A 4.6 kg battery stands on the plywood floor of a small electric cart and must stay there when the cart brakes, is carried up stairs or is laid on its side in a van. It is changed every few years.

Take the battery's middle at floor level as datum. The case is 190 mm in x, 170 in y and 100 high, with 2 mm chamfers round its top. It sits in a recess 3 mm deep, which already keeps its foot from sliding. The terminals stand on top at x = ±60, y = 50, and nothing metal may come near them. The floor is a lattice; beside the battery it is solid from y = -50 to y = 10. It is 15 mm thick and can be reached from below. Two carts a year.

The recess holds the battery's foot, so all that is missing is something over the top. A single strip does that: 25 mm wide, 3.04 mm aluminium, laser-cut and bent four times into a hat with two feet. It is narrow enough to lie on the solid band of floor, with its middle at y = -30, well away from the terminals.

The battery stands 97 mm out of the recess. A top at just that height leaves nothing for tolerances: a case 1 mm lower rattles, and one 1 mm higher keeps the feet off the floor. So the underside of the top is 100 mm up, and a strip of soft foam rubber, 5 mm thick, 25 wide and 180 long, is glued under it. The battery squeezes it to about 3 mm, and a case 1 mm off either way is still held. The sides have 1 mm of room each. The bends' inner radius of 3 mm clears the battery's chamfered edges. Each foot has one 5.5 mm hole, 113 mm from the middle, for an M5 bolt through the floor.

If the cart is turned over, the battery's 45 N hangs 30 mm beside the strip's middle and tips the battery about the edge of its foot at y = -85, so it takes 45 x 85 / 55 = 70 N to hold it. The squeezed foam presses with more than that: about 0.03 N/mm² on 25 x 180 mm, or 135 N. On a 192 mm span that makes 135 x 192 / 8 = 3,240 N·mm, or 84 MPa in the strip. That is about half the yield strength of 5052-H32, the sheet's alloy.

The model, in CadQuery:

```python
"""Battery strap. Its origin is the strap's own middle at floor level, which lies at y = -30 from the battery's middle."""

import cadquery as cq

SIDES = (1, -1)  # left and right
SHEET = 3.04
BATTERY = (190, 170, 100)
BATTERY_SUNK = 3
STRAP_WIDE = 25
STRAP_FOOT = 28
FOAM_ROOM = 3  # over the battery, for the strip of foam rubber, 5 thick when free, that is glued under the strap's top
CLEAR = {2: 2.4, 2.2: 2.6, 2.5: 2.9, 2.9: 3.4, 3: 3.4, 4: 4.5, 5: 5.5, 6: 6.6}

STRAP_BOLT = BATTERY[0] / 2 + STRAP_FOOT - 10


def make_strap():
    half, high = BATTERY[0] / 2 + 1, BATTERY[2] - BATTERY_SUNK + FOAM_ROOM
    reach = BATTERY[0] / 2 + STRAP_FOOT
    inside = [(-reach, 0), (-half, 0), (-half, high), (half, high), (half, 0), (reach, 0)]
    outside = [
        (reach, SHEET),
        (half + SHEET, SHEET),
        (half + SHEET, high + SHEET),
        (-half - SHEET, high + SHEET),
        (-half - SHEET, SHEET),
        (-reach, SHEET),
    ]
    return (
        cq.Workplane("XZ")
        .polyline(inside + outside)
        .close()
        .extrude(STRAP_WIDE / 2, both=True)
        # square bends with an inner radius of one thickness
        .edges("|Y exc (<Z or >Z or <X or >X)")
        .fillet(SHEET)
        .edges("(|Y and (<Z or >Z)) exc (<X or >X)")
        .fillet(2 * SHEET)
        # bolt holes in the feet
        .copyWorkplane(cq.Workplane("XY"))
        .pushPoints([(side * STRAP_BOLT, 0) for side in SIDES])
        .circle(CLEAR[5] / 2)
        .cutBlind(SHEET)
    )


result = make_strap()
```
